Design the gear wheel on the input of a robot's waist reducer. A motor pinion drives it: 36 teeth, module 2, 22 mm wide, on a centre distance of 135 mm.

Take the reducer's input face as zero, upward positive. The input has a 72 mm spigot, 4 mm high, and six M6 threads on an 84 mm circle. A cable tube passes through its centre. The pinion's teeth span −2 to +20 mm. The case round the wheel is 210 mm in bore, with a flat ceiling at 21 mm.

Peak torque on the wheel is 46 N m, reversing, at up to 1,100 rpm. It runs in grease. The flanks will not be ground after heat treatment. We build 2,000 robots a year.

Centre distance and pinion fix the tooth count: 2 × 135 / 2 − 36 = 99 teeth. The tips reach 202 mm, which leaves 4 mm to the case all round.

The tooth force is 46 / 0.099 = 465 N, light for module 2. A 16 mm face is enough, and it lies wholly within the pinion's 22 mm, so small height errors don't matter.

The wheel is turned, drilled and hobbed from 16MnCr5, then case-hardened. Its 72 mm bore is ground afterwards, because it centres the teeth. Each tooth is thinned by 0.1 mm to allow for movement in the quench.

The web is only 8 mm thick and lies at the bottom. The M6 heads then end at 14 mm, below the rim. On a full 16 mm web they would reach 22 mm and strike the ceiling. The rim stays at full width to support the teeth.

The model, in CadQuery:

```python
"""Waist wheel."""

import math
import cadquery as cq

LEAD = 0.5  # lead-in chamfer
BACKLASH = 0.05
CLEAR = {6: 6.6}

MODULE, TEETH = 2, 99
WIDTH = 16
WEB = 8
BORE = 72
HUB_BOLTS = (6, 84, 6)  # size, circle, count


def tooth_angle(module, teeth, play, radius):
    """Half a 20 degree involute tooth's width at that radius, in radians."""
    pressure = math.radians(20)
    there = math.acos(module * teeth / 2 * math.cos(pressure) / radius)
    return (math.pi / 2 - play / module) / teeth + math.tan(pressure) - pressure - math.tan(there) + there


def spur_gaps(module, teeth, width):
    """A tooth stands on +x."""
    root = module * (teeth / 2 - 1.25)
    left, right = [], []
    for k in range(8):
        r = root + 0.35 * module * k
        a = math.pi / teeth - tooth_angle(module, teeth, BACKLASH * module, r)
        left.append((r * math.cos(a), r * math.sin(a)))
        right.append((r * math.cos(a), -r * math.sin(a)))
    gap = (
        cq.Workplane("XY")
        .moveTo(*left[0])
        .spline(left[1:], includeCurrent=True)
        .lineTo(*right[-1])
        .spline(right[-2::-1], includeCurrent=True)
        .close()
        .extrude(width)
        .val()
    )
    return cq.Compound.makeCompound(
        [gap.rotate(cq.Vector(0, 0, 0), cq.Vector(0, 0, 1), 360 * (k + 0.5) / teeth) for k in range(teeth)]
    )


profile = [
    (BORE / 2, LEAD),
    (BORE / 2 + LEAD, 0),
    (MODULE * (TEETH + 2) / 2, 0),
    (MODULE * (TEETH + 2) / 2, WIDTH),
    (176 / 2, WIDTH),
    (168 / 2, WEB),
    (BORE / 2 + LEAD, WEB),
    (BORE / 2, WEB - LEAD),
]
bolt, circle, count = HUB_BOLTS

result = (
    cq.Workplane("XZ")
    .polyline(profile)
    .close()
    .revolve(360, (0, 0, 0), (0, 1, 0))
    .copyWorkplane(cq.Workplane("XY", origin=(0, 0, WEB)))
    .polarArray(circle / 2, 0, 360, count)
    .hole(CLEAR[bolt], WEB)
    .cut(spur_gaps(MODULE, TEETH, WIDTH))
)
```
